We need the piece that hangs both track frames of a toy excavator under its base plate. Take the centre of the plate's flat underside as datum, y across the machine.

- Three vertical 3.97 mm bolts pass through it at y = 0 and ±12.7 mm. The middle one is the slewing pin, whose lock nut turns against the piece from below.
- Each track frame offers an upright steel face at y = ±31.0 mm, facing inward, with one horizontal bolt 8.2 mm below the datum.
- The plate's own flanges hang 19.3 mm ahead of and behind the centre.

A hand may lean on the model with 60 N. Each track then pushes up with 30 N, or one of them with 49 N when the deck is turned sideways, 28.8 mm outboard of its upright face. Indoor use, rebuilt often. 50,000 a year.

The bolts are in line and the two faces are square to the plate, so one strip with both ends bent down joins them all. At this volume it is pierced, bent and parted in one die from DC01 steel, then zinc plated.

The web lies flat on the plate, with three 4.2 mm holes. The lugs' outer faces are 62.0 mm apart.

The lug's bend is the critical place. The load acts 29.8 mm from the middle of its thickness. Shared evenly, it gives 30 × 29.8 = 894 N mm. A section 12 mm wide and 2.0 mm thick has 8 mm³, so it sees 112 MPa. In 1.0 mm sheet it would be 440 MPa and the lug would open. The sideways load sets the sheet: 49 N on one track gives 49 × 29.8 = 1460 N mm and 183 MPa, close to the yield of soft DC01 and worth a test. Even if the steel yields at 140 MPa, the whole section gives way only at 12 × 2.0² / 4 × 140 = 1680 N mm. In 1.5 mm sheet the same load would give 322 MPa and bend the lug.

The inside bend radius is 1.2 mm. The lug's hole starts 2.9 mm past the bend, just under the usual 1.5 thicknesses, so the first pieces are tried with a bolt in case the bend draws the hole oval. The lugs end in full rounds about their holes, which leaves no corners for fingers.

The model, in build123d:

```python
"""Long double angle. The origin is the brief's datum, but the piece is drawn upside down: +z points down on the machine, and the lugs rise along it."""

from build123d import *

P = 12.7  # hole pitch and width of a strip
T = 0.8  # sheet
HEAVY = 2.0
HOLE = 4.2
BEND_R = 0.6  # inside; in sheet over 1 mm, so many thicknesses
BRACKET_W = 12.0
LUG_HOLE = 8.2  # double angle strips: from the web's outer face to the lug's hole
LUG_SET = 5.6  # and from the last whole pitch of the web to the lug's outer face
X = Vector(1, 0, 0)
Z = Vector(0, 0, 1)
ROUND_END = 0.01  # a full round end leaves so much straight


def inside_radius(t):
    return BEND_R * max(t, 1)


def leaf(width, length, corner, count, hole_at, slot=0.0):
    """The flat of a flange, from its bend at y = 0: round outer corners, and a row of holes or slots."""
    with BuildSketch() as sketch:
        Rectangle(width, length, align=(Align.CENTER, Align.MIN))
        fillet(sketch.vertices().group_by(Axis.Y)[-1], min(corner, width / 2 - ROUND_END))
        with Locations((0, hole_at)), GridLocations(P, P, count, 1):
            if slot:
                SlotCenterToCenter(2 * slot, HOLE, rotation=90, mode=Mode.SUBTRACT)
            else:
                Circle(HOLE / 2, mode=Mode.SUBTRACT)
    return sketch.sketch


def flange(flat, start, angle=90.0, t=T):
    """A bend that begins at y = start, and the flange beyond it."""
    hinge = Axis((0, start, inside_radius(t) + t), X)
    with BuildPart() as part:
        with BuildSketch(Plane.XZ.offset(-start)):
            for root in flat.edges().filter_by(Axis.X).group_by(Axis.Y)[0]:
                with Locations((root.center().X, t / 2)):
                    Rectangle(root.length, t)
        revolve(axis=hinge, revolution_arc=angle)
        extrude((Pos(0, start) * flat).rotate(hinge, angle), amount=t, dir=Z.rotate(Axis.X, angle))
    return part.part


def channel(columns, rows, width, half, flat, angle=90.0, t=T):
    """A perforated web, flat to y = +-half, with a flange on both sides."""
    with BuildPart() as part:
        with BuildSketch():
            Rectangle(width, 2 * half)
            with GridLocations(P, P, columns, rows):
                Circle(HOLE / 2, mode=Mode.SUBTRACT)
        extrude(amount=t)
        with PolarLocations(0, 2):
            add(flange(flat, half, angle, t))
    return part.part


pitches = 4
t = HEAVY

bend = inside_radius(t) + t
flat = leaf(BRACKET_W, LUG_HOLE + BRACKET_W / 2 - bend, BRACKET_W / 2, 1, LUG_HOLE - bend)

result = channel(1, 3, BRACKET_W, pitches * P / 2 + LUG_SET - bend, flat, t=t)
```
